Hoses climb our lift's scissor stack in hinged sheet-metal channels. At every hinge an outer channel, 83.1 mm over its sides, straddles an inner one 76 mm wide. All four sides are 3.04 mm sheet with 20.3 mm holes in line.

I need the hinge pin. It must go in from one side and come out again when hoses are changed. A channel pair and its hoses weigh under 20 kg, and the joint swings slowly, once per lift. It lives outdoors.

Six per machine: 2,400 a year.

The load is small: 200 N shared by two ears presses on each with 100 / (3.04 × 19.85) = 1.7 MPa. The holes set the diameter, and a 19.85 mm shank turns freely in them.

One end has a head 30 mm across and 4 mm thick, which covers the hole. The other has a groove for a standard 20 mm circlip, 19 mm at its bottom and 1.3 mm wide. The groove starts 83.6 mm from the head, which leaves half a millimetre of end float so that the channels don't bind. Fitting and removal need access from the two sides only, and circlip pliers.

The tip is chamfered to find its way through four sheets. It is turned in one piece from 42CrMo4 and zinc-plated against rain; at this pressure it needs no hardening.

The model, in CadQuery:

```python
"""Guide pin."""

import cadquery as cq

T3 = 3.04
CIRCLIPS = {20: (19, 1.2, 1.3), 25: (23.9, 1.2, 1.3), 57: (54, 2, 2.15)}  # DIN 471: groove, ring, groove width
SLIP = 0.15
FLOAT = 0.5
SMALL_PIN = 20
GUIDE_W = 76
GUIDE_WIDE = GUIDE_W + 2 * (FLOAT + T3)


def turned(*profile):
    """Revolved about z from points (radius, z)."""
    return cq.Workplane("XZ").polyline(profile).close().revolve(360, (0, 0), (0, 1))


d = SMALL_PIN
grip = GUIDE_WIDE
head = 4
rim = 5
play = SLIP

groove, _, width = CIRCLIPS[d]
r, z = (d - play) / 2, grip + FLOAT

result = turned((0, -head), (d / 2 + rim, -head), (d / 2 + rim, 0), (r, 0), (r, z), (groove / 2, z), (groove / 2, z + width),
                (r, z + width), (r, z + width + 2), (r - 1, z + width + 3), (0, z + width + 3))
```
